Fingers alone must tighten and undo the screw that holds a clamp's removable jaw, on site and with dusty hands. The screw is an M6 x 25 hexagon screw, its head 10 mm across flats and 4 mm high, with the underside of the head 11 mm from the bar's mid-plane. The knob turns in a round well of the jaw, 30 mm in diameter, with its floor at 6.3 mm and its rim at 18 mm from the same plane, and it presses on that floor. We need 100,000 a year.

PA6-GF30 is moulded straight over the screw, whose hexagon carries the torque, so there is nothing to press or glue.

The disc is 29.8 mm across, which nearly fills the well and keeps out coarse dirt. Its top stands 0.5 mm above the rim. A single rib, 3.5 mm thick and 5.5 mm high, gives finger and thumb something to turn, and its ends are rounded.

Below the disc a hub reaches down to the well's floor. It is 13 mm across there and widens by 15° a side to about 18 mm under the disc. This leaves about 2 mm of plastic outside the corners of the screw's head, with 4.7 mm under the head to take the clamping pressure and 3.5 mm over it.

The part in CadQuery (millimetres):

```python
"""Knob. A disc with a finger rib; its hub holds the screw's head and bears on the floor of the jaw's well."""

import math

import cadquery as cq

DRAFT = 1
RUN = 0.2
WELL_D = 30
SOCKET_Z = 6.3
KNOB_D = WELL_D - RUN
KNOB_Z = 18.5
KNOB_T = 3
KNOB_RIB_W = 3.5
KNOB_RIB_H = 5.5
HUB_D = 13
THREAD = 6
SCREW_L = 25
SCREW_AF = 10
SCREW_HEAD_H = 4
SCREW_HEAD_Z = 11


def disc(d, z, t, edge):
    """A round slab that stands on z. It narrows upwards by the draft, and its top edge is rounded."""
    return (
        cq.Workplane("XY", origin=(0, 0, z))
        .circle(d / 2)
        .extrude(t, taper=DRAFT)
        .faces(">Z")
        .edges()
        .fillet(edge)
    )


def make_knob_screw():
    return (
        cq.Workplane("XY")
        .polygon(6, SCREW_AF / math.cos(math.pi / 6))
        .extrude(SCREW_HEAD_H)
        .union(cq.Workplane("XY").circle(THREAD / 2).extrude(-SCREW_L))
        .faces("<Z")
        .edges()
        .chamfer(0.6)
    )


blade = (
    cq.Workplane("XY", origin=(0, 0, KNOB_Z))
    .slot2D(KNOB_D - 1, KNOB_RIB_W)
    .extrude(KNOB_RIB_H, taper=DRAFT)
    .faces(">Z")
    .edges()
    .fillet(1.4)
)

hub = (
    cq.Workplane("XY", origin=(0, 0, SOCKET_Z))
    .circle(HUB_D / 2)
    .extrude(KNOB_Z - KNOB_T - SOCKET_Z, taper=-15)
    .faces("<Z")
    .edges()
    .fillet(0.5)
)

knob = (
    blade
    .intersect(disc(KNOB_D, KNOB_Z, KNOB_RIB_H + 0.5, 5))
    .union(disc(KNOB_D, KNOB_Z - KNOB_T, KNOB_T, 0.5))
    .union(hub)
    .cut(make_knob_screw().translate((0, 0, SCREW_HEAD_Z)))
)

result = knob
```
